- Closes a servo bay in a drone's wing or tail skin and carries the servo, so both come out together. Four per aircraft: 800 a year. One shape must fit left and right.
- Datum: centre of the cover's inner face; x along the servo's shaft, y along the chord.
- Skin opening 61 × 47. The seat lies 0.75 inside the outer surface, with M2 threads at x ±26.5, y ±17.
- Servo 35 × 30 × 10, lying flat on the cover from x -22 to 13. Its lugs are 1.2 thick, centred 5 up, with holes at x -4.5, y ±17.5 for 2.2 × 6.5 tapping screws.
- The shaft is 5 up, at y 7 or -7 by side. Its arm is 15 long, 5 wide and 2.2 thick, points outward at x 18, and swings 45° each way.
- Torque 0.8 N m. Outdoors, -20 to 60 °C.

At the arm's end 0.8 N m makes 0.8 / 0.015 = 53 N along the skin, or 13 N on average for each of the four cover screws. A small solid print in ASA takes that.

The plate is 60 × 46 × 1.2 mm and leaves 0.5 mm round it. It stands less than half a millimetre proud of the skin. Two posts, 9 × 4.6 mm, rise 4.4 mm to the underside of the lugs. With the plate they offer 5.6 mm of depth, and the screws reach 5.3 mm into it.

The arm leaves through a slot of 36 × 4 mm. At 45° it reaches about 17 mm from the centre, within the slot's 18 mm. Because slot and posts are symmetrical about y = 0, the shaft may lie on either side. It prints on its outer face in 0.1 mm layers.

The part in OpenSCAD (millimetres):

```openscad
// Servo cover. Lies in the skin's opening, 0.45 mm proud, and carries the servo. Its x runs along the servo's shaft, so that it serves on both sides.

$fn = 96;

SMALL_PILOT = 1.7;
BAY = [46, 60];
BAY_SCREWS = [34, 53];
BAY_COVER = 1.2;
SERVO = [30, 10, 35];
SERVO_LUGS = 35;
ARM_PLANE = 18;

eps = 0.01;
post_height = SERVO[1] / 2 - 0.6;
posts = [for (s = [1, -1]) [ARM_PLANE - 5 - SERVO[2] / 2, s * SERVO_LUGS / 2]];

function corners(size) = [for (i = [-1, 1], j = [-1, 1]) [i * size[0] / 2, j * size[1] / 2]];

module rounded_rectangle(size, r) {
    offset(r = r)
        square([size[0] - 2 * r, size[1] - 2 * r], center = true);
}

// Upright slot, length over its round ends
module slot(length, width) {
    hull()
        for (s = [-1, 1])
            translate([0, s * (length - width) / 2])
                circle(d = width);
}

module plate() {
    translate([0, 0, -BAY_COVER])
        linear_extrude(BAY_COVER)
            difference() {
                rounded_rectangle([BAY[1], BAY[0]], 4);
                for (p = corners([BAY_SCREWS[1], BAY_SCREWS[0]]))
                    translate(p)
                        circle(1.2);
                translate([ARM_PLANE, 0])
                    slot(36, 4);
            }
}

module cover() {
    difference() {
        union() {
            plate();
            for (p = posts)
                translate([p[0], p[1], -BAY_COVER / 2])
                    linear_extrude(post_height + BAY_COVER / 2)
                        rounded_rectangle([9, 4.6], 1);
        }
        for (p = posts)
            translate([p[0], p[1], -BAY_COVER - eps])
                cylinder(h = BAY_COVER + post_height + 2 * eps, r = SMALL_PILOT / 2);
    }
}

cover();
```
